When a back-carried pipe camera stands on the ground, its unclipped shoulder straps should hang clear of the mud. Two of these parts, on the frame's top tube, each take a loop of webbing.

- The tube is stainless, level and 22 mm across. The part starts at its surface and leaves it at right angles to its axis, rising at 25 degrees.
- The webbing is 25 mm wide and must lie flat.
- Hands and sleeves pass close by when the pack is lifted, so nothing sharp may point up or out.
- A careless pull of 50 N at the outer end must not bend it.
- It stays outdoors in all weather.
- 1,000 a year.

A single bent wire does this job. I take 6 mm 304, which welds straight to the tube and is polished with the frame.

The wire runs 44 mm out from the tube and then turns down through a right angle. The bend has a 6 mm inside radius, which leaves 35 mm of straight wire, so the 25 mm webbing lies flat. Since the wire rises outward, the loop slides back toward the tube.

The last leg is 19 mm long and points steeply down, so the cut end faces away from hands. It still leans 25 degrees outward, though, and a square edge there could scratch a hand or catch a sleeve. So the edge is rounded to a radius of 1 mm before the wire is welded on.

A 50 N pull at the outer end gives 50 x 44 / 21.2 = 104 MPa at the tube, about half of the yield stress.

The model, in FreeCAD:

```python
"""Hook. The origin is on the tube's surface; X runs out along the wire, and the tip points to -Y. It is welded on with X rising at 25 degrees."""

import FreeCAD as App
import Part
from FreeCAD import Vector

HOOK_WIRE = 6
HOOK_L = 44
HOOK_TIP = 19
HOOK_BEND = 6
HOOK_EDGE = 1  # rounds the cut end, which leans outward
HOOK_PATH = [(0, 0, 0), (HOOK_L, 0, 0), (HOOK_L, -HOOK_TIP, 0)]
points = [Vector(*p) for p in HOOK_PATH]
radius = HOOK_BEND + HOOK_WIRE / 2
d = HOOK_WIRE

shank = Part.makeCylinder(d / 2, HOOK_L - radius, points[0], Vector(1, 0, 0))
tip = Part.makeCylinder(d / 2, HOOK_TIP - radius, points[2], Vector(0, 1, 0))

bend_start = points[1] - Vector(radius, 0, 0)
bend_centre = bend_start - Vector(0, radius, 0)
section = Part.Face(Part.Wire(Part.makeCircle(d / 2, bend_start, Vector(1, 0, 0))))
bend = section.revolve(bend_centre, Vector(0, 0, -1), 90)

piece = shank.multiFuse([bend, tip]).removeSplitter()
end_edges = [e for e in piece.Edges if abs(e.CenterOfMass.y + HOOK_TIP) < 0.01]
piece = piece.makeFillet(HOOK_EDGE, end_edges)

result = piece
Part.show(result)
```
